A floor robot of 3.2 kg rests its front on a swivelling caster. This part is the upright that joins the caster's fork to the chassis and lets it turn. Heights are from the roof of the caster's well, up positive.

- Chassis socket: a plastic bore from 0 to 12.5 mm, tapering from 5.36 to 5.12 mm; it is 9.4 mm across outside.
- Fork hub: plastic, with a bore of 4.96 mm from -9 to -1.5 mm; it must not turn or slip on the stem.
- The fork's hub must stay 1.5 mm below the roof under load.
- The caster must not drop out when the robot is lifted, yet must come off for repair.
- A circuit board lies at 24.5 mm.
- Worst load: 32 N upward, 7 mm off the axis, with 23 N sideways at -21.5 mm.
- Damp floors; 50,000 a year.

The stem has to be a bearing, a spacer and a hanger at once. I make it a 5 mm steel pin, 24.2 mm long, with a collar 8 mm across and 1.5 mm thick that fills the gap between hub and roof and takes the upward load. Below the collar 7.5 mm is pressed into the fork. Above it the pin turns in the socket, with 0.12 mm of room at the narrow end.

The worst bending is at the socket's mouth: 32 × 7 + 23 × 21.5 = 720 N mm. On a 5 mm section (12.3 mm³) that is 59 MPa, low for this steel. A groove 0.75 mm wide and 4 mm across, 0.2 mm above the socket, takes a standard E-clip that slides in from the side.

Cold heading suits the shape: the collar is upset from wire in one blow and the groove is rolled, so nothing is turned away. Zinc plating keeps off rust.

The model, in CadQuery:

```python
"""Caster stem. Here z is counted from the floor; the roof of the caster's well, the brief's zero, lies at z = 31.5."""

import cadquery as cq

CASTER_ROOF = 31.5
CASTER_SOCKET_TOP = 44
STEM_D = 5
STEM_FOOT = 22.5

STEM_COLLAR_D, STEM_GROOVE_D, STEM_GROOVE_W = 8, 4, 0.75  # DIN 6799, 4
STEM_PROFILE = [(0, STEM_FOOT), (STEM_D / 2 - 0.3, STEM_FOOT), (STEM_D / 2, STEM_FOOT + 0.5), (STEM_D / 2, CASTER_ROOF - 1.5), (STEM_COLLAR_D / 2, CASTER_ROOF - 1.5),
                (STEM_COLLAR_D / 2, CASTER_ROOF), (STEM_D / 2, CASTER_ROOF), (STEM_D / 2, CASTER_SOCKET_TOP + 2.2), (STEM_D / 2 - 0.3, CASTER_SOCKET_TOP + 2.7), (0, CASTER_SOCKET_TOP + 2.7)]
STEM_GROOVE_Z = CASTER_SOCKET_TOP + 0.2


def make_caster_stem():
    stem = cq.Workplane("XZ").polyline(STEM_PROFILE).close().revolve(360, (0, 0, 0), (0, 1, 0))
    groove = (
        cq.Workplane("XY", origin=(0, 0, STEM_GROOVE_Z))
        .circle(STEM_COLLAR_D / 2)
        .circle(STEM_GROOVE_D / 2)
        .extrude(STEM_GROOVE_W)
    )
    return stem.cut(groove)


result = make_caster_stem()
```
